- Bottom of a control case, 430 wide and 310 deep; 60 a year.
- Origin: middle of the front edge; y backward.
- Side profiles, y 30 to 308, with an outer step 2.3 deep for a lap, up to 15.3 above the case's underside; M4 threads at x ±198.5, y 59, 169, 279.
- Front posts fill x 193 to 215, y 0 to 30; the front panel ends at y 6. Cross rails: M4 at x ±100, y 13.5 and 300.5.
- Feet, 12 high: M5 at x ±170, y 45 and 275.
- Supply: M3 at x 7.5 and 112.5, y 71.5 and 148.5. Driver: M4 at x 4 and 116, y 203. Board: M3 at x −185, −110, −35, y 125 and 215.
- M4 earth studs at (162, 195), (132, 50), (−135, 255), (158, 236), (−150, 85).
- The case weighs 8 kg. Its rear fan needs an opening near the front.

Nearly everything here is a hole at a given place, so the floor is one laser-cut blank with two bends. 5052-H32 bends at an inner radius equal to its 2 mm thickness without cracking.

The two side edges turn up 15 mm. They lie in the steps of the side profiles, so the outside stays flush, and they stiffen the sheet between its feet.

In front the sheet narrows to a tongue 385.4 mm wide. It passes between the posts with 0.3 mm on each side and reaches the front cross rail.

For air there are 24 slots, 5 × 36 mm at 10 mm pitch, from y 24 to 60: about 42 cm² in all. The feet keep them 12 mm off the bench. They end short of the front earth stud and the feet.

Screws pass through clearance holes, since 2 mm is too thin for threads. The earth studs are clinched in flush, so they add nothing below the sheet.

CAD program (FreeCAD, mm):

```python
"""Case floor."""

import FreeCAD as App
import Part
from FreeCAD import Vector

BOTH = (-1, 1)
CLEARANCE = {3: 3.4, 4: 4.5, 5: 5.5, 6: 6.6, 8: 9}
CASE_W = 430
CASE_D = 310
POST_W = 22
POST_D = 30
POST_REBATE_D = 6
SHEET_T, SHEET_BEND, SHEET_GAP = 2, 2, 0.3
SIDE_L = CASE_D - POST_D - SHEET_T
COVER_LAP = 15
CASE_SCREW_INSET = 16.5
COVER_SCREW_PITCH = 110
COVER_SCREWS = [(s * (CASE_W / 2 - CASE_SCREW_INSET), POST_D + SIDE_L / 2 + k * COVER_SCREW_PITCH) for s in BOTH for k in (-1, 0, 1)]
CASE_RAIL_W = 15
CASE_RAIL_Y = (POST_REBATE_D + CASE_RAIL_W / 2, CASE_D - SHEET_T - CASE_RAIL_W / 2)  # front and rear rails
COVER_END_SCREW_X = 100
COVER_SCREWS += [(s * COVER_END_SCREW_X, y) for y in CASE_RAIL_Y for s in BOTH]
CASE_FEET = [(s * 170, y) for s in BOTH for y in (45, 275)]
VENT_W, VENT_PITCH = 5, 10
FLOOR_VENT_Y, FLOOR_VENT_L, FLOOR_VENTS = 42, 36, 24
SUPPLY_AT = (60, 110)
SUPPLY_HOLES = [(s * 52.5, t * 38.5) for s in BOTH for t in BOTH]
SUPPLY_SCREWS = [(SUPPLY_AT[0] + x, SUPPLY_AT[1] + y) for x, y in SUPPLY_HOLES]
DRIVER_AT = (60, 203)
DRIVER_PITCH = 112
DRIVER_SCREWS = [(DRIVER_AT[0] + s * DRIVER_PITCH / 2, DRIVER_AT[1]) for s in BOTH]
BOARD_AT = (-110, 170)
BOARD_HOLES = [(k * 75, t * 45) for k in (-1, 0, 1) for t in BOTH]
BOARD_SCREWS = [(BOARD_AT[0] + x, BOARD_AT[1] + y) for x, y in BOARD_HOLES]
EARTH_AT = (162, 195)
STUD_M = 4
FRONT_BOND_AT = (132, 55)
REAR_BONDS_AT = [(-135, 55), (115, 115), (-165, 115)]  # x and z of the earth studs on the rear panel; the floor has a stud at the first one's x
LID_BOND_AT = (-150, 85)
FLOOR_BONDS_AT = [(FRONT_BOND_AT[0], 50), (REAR_BONDS_AT[0][0], 255), (158, 236), LID_BOND_AT]  # for the front panel, the rear panel and left side, the right side, the lid


def trough(width, bottom, radius):
    """A block up to the rim of the cover, with its bottom edges rounded on the left and right."""
    length = SIDE_L - 2 * SHEET_GAP
    box = Part.makeBox(width, length, COVER_LAP - bottom, Vector(-width / 2, POST_D + SHEET_GAP, bottom))
    edges = [e for e in box.Edges
             if abs(e.CenterOfMass.z - bottom) < 1e-6 and abs(abs(e.CenterOfMass.x) - width / 2) < 1e-6]
    return box.makeFillet(radius, edges)


def bore(points, d):
    """Cutters for through holes in the sheet."""
    return [Part.makeCylinder(d / 2, SHEET_T, Vector(x, y, 0)) for x, y in points]


def vent(x, y):
    """Cutter for a slot that runs from front to back."""
    r = VENT_W / 2
    h = FLOOR_VENT_L / 2 - r
    a, b = Vector(x + r, y - h, 0), Vector(x + r, y + h, 0)
    c, d = Vector(x - r, y + h, 0), Vector(x - r, y - h, 0)
    wire = Part.Wire([
        Part.LineSegment(a, b).toShape(),
        Part.Arc(b, Vector(x, y + h + r, 0), c).toShape(),
        Part.LineSegment(c, d).toShape(),
        Part.Arc(d, Vector(x, y - h - r, 0), a).toShape(),
    ])
    return Part.Face(wire).extrude(Vector(0, 0, SHEET_T))


def cover_tongue_and_holes(cover):
    """The floor reaches forward between the posts."""
    width = CASE_W - 2 * (POST_W + SHEET_GAP)
    tongue = Part.makeBox(width, POST_D - POST_REBATE_D, SHEET_T, Vector(-width / 2, POST_REBATE_D + SHEET_GAP, 0))
    return cover.fuse(tongue).removeSplitter().cut(bore(COVER_SCREWS, CLEARANCE[4]))


floor = trough(CASE_W, 0, SHEET_BEND + SHEET_T).cut(trough(CASE_W - 2 * SHEET_T, SHEET_T, SHEET_BEND))
floor = cover_tongue_and_holes(floor)

cutters = [vent((i - (FLOOR_VENTS - 1) / 2) * VENT_PITCH, FLOOR_VENT_Y) for i in range(FLOOR_VENTS)]
for m, points in ((5, CASE_FEET), (4, DRIVER_SCREWS), (3, SUPPLY_SCREWS + BOARD_SCREWS)):
    cutters += bore(points, CLEARANCE[m])
cutters += bore([EARTH_AT] + FLOOR_BONDS_AT, STUD_M)

result = floor.cut(cutters)
Part.show(result)
```
